The pin of an ear tag applicator is thrown back by a spring inside a tube. The piston on top of the pin's plunger takes the spring's push, and is the plunger's upper guide.

- Tube: stainless, bore 6.9 mm, closed at the top except for a small vent. Trapped air should slow the return, so the piston may not leak much.
- Plunger: rod 4.97 mm, ending in a shoulder and a spigot 3.53 mm across and 5 mm long. The piston's top is level with the spigot's end.
- Return spring: 5.15 mm inside, 6.65 mm outside, pushing up from below with 5 to 24 N.
- Rubber ring above, with a 4 mm hole, which the piston strikes at the end of each return.
- Stroke 28.6 mm, greased, perhaps dry late in life.
- 20,000 a year.

The piston needs a wide rim to guide and seal, and a long grip on the spigot. Those two lengths needn't be the same, so it is a thin rim on a slim hub.

Once on the plunger, the rim is 6.87 mm across, 0.03 mm under the tube's bore: close enough to hold the air back and keep the plunger central. It is 1.5 mm thick. The hub below it is 5 mm across, so the return spring fits round it and bears on the rim's underside.

The hub uses the spigot's full 5 mm. With a 3.5 mm bore it is 0.03 mm tight, and it comes to rest on the rod's shoulder, which sets its height in assembly. The spring pushes the piston away from that shoulder, but only with 24 N, so a press fit is enough.

The spigot reaches up through the rim too, and swells it by about 0.03 × 3.5 / 6.87 = 0.015 mm. Turned to 6.87 mm, the rim would keep only half of its 0.03 mm play in the tube, and the tolerances of bore, rim and spigot could use up the rest and make the pin stick. It is therefore turned to 6.855 mm, so that it measures 6.87 mm once it is on the plunger.

It is phosphor bronze, which runs well on stainless when grease is short. Rim and bore are turned in one chucking, to be concentric.

CAD program (CadQuery, mm):

```python
"""Piston. z = 0 is its top."""

import cadquery as cq

TUBE_BORE = 6.9
PLAY = 0.03  # once the piston is on the plunger
SWELL = 0.015  # the spigot's press fit widens the rim by this much
PISTON_H, PISTON_L, SPIGOT_D = 1.5, 5, 3.5
ROD_D = 5

rim = TUBE_BORE - PLAY - SWELL

result = (
    cq.Workplane("XZ")
    .moveTo(SPIGOT_D / 2, 0)
    .lineTo(rim / 2, 0)
    .lineTo(rim / 2, -PISTON_H)
    .lineTo(ROD_D / 2, -PISTON_H)
    .lineTo(ROD_D / 2, -PISTON_L)
    .lineTo(SPIGOT_D / 2, -PISTON_L)
    .close()
    .revolve(360, (0, 0, 0), (0, 1, 0))
)
```
